A servo motor drives a robot's elbow reducer through this input gear. All distances are from the motor's mounting face. The motor shaft is 22 mm in diameter and ends at 45 mm, with a 6 × 6 × 25 mm key from 15 to 40 mm and an M8 thread 20 mm deep in its end. Three reducer gears (module 1, 72 teeth, 20°) stand on centres 45 mm from the axis, with faces from 180 to 192 mm. From 107 mm on, everything must pass a 42 mm bore, and beyond 195 mm there is a pocket 24 mm wide and 12 mm deep. Peak torque is 38 N m and top speed 3,000 rpm, in grease. The gear must come out with the motor. Yearly need: 300.

A 45 mm centre distance with 72 teeth leaves 18 teeth, so the gear is only 20 mm over its tips and can't fit over a 22 mm shaft. It becomes a long stem instead: a 38 mm hub on the motor shaft, a 20 mm stem, and teeth from 179 to 193 mm.

An M8 × 160 bolt through the whole length draws it against the shaft's end, and its head fits the pocket. The 9 mm hole for it is too long for one drill, so it is drilled from both ends. Under the tooth roots 3.2 mm of wall remains. The stem is weakest at the 15 mm neck where the hob runs out: 38 N m gives it 66 MPa in shear, and a fully tightened class 12.9 bolt, at some 30 kN, presses it with 265 MPa. Together that counts as 290 MPa, half the core's yield point. The teeth have less in hand: the three gears share 4.2 kN, and 1.4 kN on a 12 mm face bends a tooth's root with some 380 MPa, where case-hardened 16MnCr5 bears about 600 MPa to and fro.

The keyway is slotted into a groove at the bottom of the hub's bore, because a blind one leaves the slotting tool nowhere to end. 16MnCr5 is case-hardened for the teeth, and the bore is ground afterwards.

CAD program (CadQuery, mm):

```python
"""Elbow pinion."""

import math
import cadquery as cq

CLEARANCE = {3: 3.4, 4: 4.5, 5: 5.5, 6: 6.6, 8: 9, 10: 11, 12: 13.5, 16: 17.5, 20: 22}


def polar(r, angle):
    return r * math.cos(math.radians(angle)), r * math.sin(math.radians(angle))


# The motor's shaft
SHAFT, SHAFT_L = 22, 45
KEY = (6, 6, 3.5)  # ISO 773: width, height, depth in the shaft
TAP = 8  # in the shaft's end, for the pinion's draw bolt

# The reducer's input gear
MODULE, COUNT = 1, 18
SPUR_Z, SPUR_W = 50, 12

ELBOW_Y = (-75, 55)  # the forearm's faces for motor and reducer
EDGE = 0.8
BACKLASH = 0.06  # modules, taken off each gear's teeth
HOB_ROOM = 18
KEY_END = 5  # from a key to the end of its shaft; the keyway runs out in a groove there


def wheel(module, count, z0, z1):
    """Involute spur teeth, 20 degrees, from z0 to z1, with a tooth on +X."""
    pitch, tip, root = module * count / 2, module * (count + 2) / 2, module * (count - 2.5) / 2
    base = pitch * math.cos(math.radians(20))

    def involute(r):
        a = math.acos(min(base / r, 1))
        return math.tan(a) - a

    def at(r, side, k):
        half = math.degrees((math.pi / 2 - BACKLASH) / count + involute(pitch) - involute(r))
        return polar(r, 360 * k / count + side * half)

    radii = [base + (tip - base) * f for f in (0, 0.15, 0.5, 1)]
    outline = cq.Workplane("XY", origin=(0, 0, z0)).moveTo(*at(root, -1, 0))
    for k in range(count):
        outline = (
            outline.lineTo(*at(base, -1, k))
            .spline([at(r, -1, k) for r in radii[1:]], includeCurrent=True)
            .lineTo(*at(tip, 1, k))
            .spline([at(r, 1, k) for r in radii[-2::-1]], includeCurrent=True)
            .lineTo(*at(root, 1, k))
        )
        if k < count - 1:
            outline = outline.lineTo(*at(root, -1, k + 1))
    return outline.close().extrude(z1 - z0)


reach = ELBOW_Y[1] - ELBOW_Y[0]  # from the motor's face to the reducer's flange
z0, z1 = reach + SPUR_Z - 1, reach + SPUR_Z + SPUR_W + 1  # the teeth
bottom, hub = 9, SHAFT_L + 12
hub_r = 38 / 2
tip_r = MODULE * (COUNT + 2) / 2
neck_r = math.floor(MODULE * (COUNT - 2.5)) / 2
bore_r = SHAFT / 2
bolt_r = CLEARANCE[TAP] / 2

# Width of the keyway, and the floor's distance from the axis
width, height, sunk = KEY
floor = bore_r + height - sunk + 0.3
keyway_end = SHAFT_L - KEY_END
run_out_r = math.ceil(math.hypot(width, 2 * floor) + 0.5) / 2

blank = (
    cq.Workplane("XZ")
    .polyline([
        # outside, upwards
        (bore_r + EDGE, bottom),
        (hub_r - EDGE, bottom),
        (hub_r, bottom + EDGE),
        (hub_r, hub - EDGE),
        (hub_r - EDGE, hub),
        (tip_r, hub),
        (tip_r, z0 - HOB_ROOM - EDGE),
        (tip_r - EDGE, z0 - HOB_ROOM),
        (neck_r, z0 - HOB_ROOM),
        (neck_r, z0),
        (tip_r - EDGE, z0),
        (tip_r, z0 + EDGE),
        (tip_r, z1 - EDGE),
        (tip_r - EDGE, z1),
        # draw bolt, run-out groove and bore, downwards
        (bolt_r, z1),
        (bolt_r, SHAFT_L),
        (run_out_r, SHAFT_L),
        (run_out_r, keyway_end),
        (bore_r, keyway_end),
        (bore_r, bottom + EDGE),
    ])
    .close()
    .revolve(360, (0, 0, 0), (0, 1, 0))
)

gaps = (
    cq.Workplane("XY", origin=(0, 0, z0))
    .circle(tip_r + 1)
    .extrude(z1 - z0)
    .cut(wheel(MODULE, COUNT, z0, z1))
)

keyway = cq.Workplane("XY", origin=(0, 0, bottom)).box(
    floor, width, keyway_end - bottom, centered=(False, True, False)
)

result = blank.cut(gaps).cut(keyway)
```
